This is the hub in which a two-wheel bogie swings by ±30° under an outdoor vehicle's rocker arm. All positions are from the hub's mid-plane. Two 4 mm fork plates of the arm, with 20 mm reamed holes, must be held square with their inner faces at ±11.35 mm. The bogie's side plates stand at ±17.5 mm and carry a pin on the hub's axis; tightening the pin draws them together by 0.2 mm in all, and the hub must still turn freely. The pin runs in two flanged plain bushes, 12 mm inside, 14 mm outside and 12 mm long, including a flange of 20 × 1 mm that rubs on each side plate. In a 3 g bump the hub takes 442 N across its axis, and it should also stand 14 N m of tipping. Two are needed a year.

Everything here is round and on one axis, so the hub is turned from 6061-T6 bar and reamed 14 mm right through. The bushes then share one bore and stay in line.

The middle is Ø26 mm and 22.7 mm long. Its two shoulders, 3 mm high, set the fork plates' spacing. The spigots are Ø20.06 mm, a press fit in the plates, with 3 mm of wall round the bushes. They are 4.8 mm long for 4 mm plates, so each bush flange seats on the hub's own end and not on a plate.

Overall length is 32.3 mm. With two 1 mm flanges that makes 34.3 mm in a gap of 35 mm, which shrinks to 34.8 mm when the pin is tightened: 0.5 mm of play is left.

The bushes' middles are about 21 mm apart. Tipping and bump together load one with 14 / 0.021 + 221 = 0.9 kN, or 7 MPa.

CAD program (FreeCAD, mm):

```python
"""Bogie sleeve: the hub, standing on z = 0 with its axis along z. Its mid-plane is at z = 16.15."""

import FreeCAD as App
import Part
from FreeCAD import Vector

PRESS = 0.06
TUBE = 35
BOGIE_BUSH = (12, 14, 12, 20)
BUSH_FLANGE = 1
BOGIE_PLAY = 0.35
FORK_GAP = 22.7
FORK_SPIGOT = 20
SLEEVE_L = TUBE - 2 * (BUSH_FLANGE + BOGIE_PLAY)
SLEEVE_SPIGOT = (FORK_SPIGOT + PRESS, (SLEEVE_L - FORK_GAP) / 2)
SLEEVE_OUTSIDE, SLEEVE_INSIDE = [SLEEVE_SPIGOT, (26, FORK_GAP), SLEEVE_SPIGOT], [(BOGIE_BUSH[1], SLEEVE_L)]


def contour(steps, z=0, inside=False, edge=0.5):
    """(radius, z) along turned steps of (diameter, length), with a lead-in chamfer on every outer corner."""
    out, points = (-1 if inside else 1), []
    radii = [d / 2 for d, _ in steps]
    for k, (r, (_, length)) in enumerate(zip(radii, steps)):
        before = min(edge, out * (r - radii[k - 1]) / 2) if k else edge
        after = min(edge, out * (r - radii[k + 1]) / 2) if k < len(steps) - 1 else edge
        points += [(r - out * before, z), (r, z + before)] if before > 0.1 else [(r, z)]
        z += length
        points += [(r, z - after), (r - out * after, z)] if after > 0.1 else [(r, z)]
    return points


def half_section(outside, inside):
    outer = contour(outside)
    inner = contour(inside, inside=True)
    points = [Vector(r, 0, z) for r, z in outer + inner[::-1]]
    return Part.Face(Part.makePolygon(points + points[:1]))


def make_bogie_sleeve():
    section = half_section(SLEEVE_OUTSIDE, SLEEVE_INSIDE)
    return section.revolve(Vector(0, 0, 0), Vector(0, 0, 1), 360)


result = make_bogie_sleeve()
Part.show(result)
```
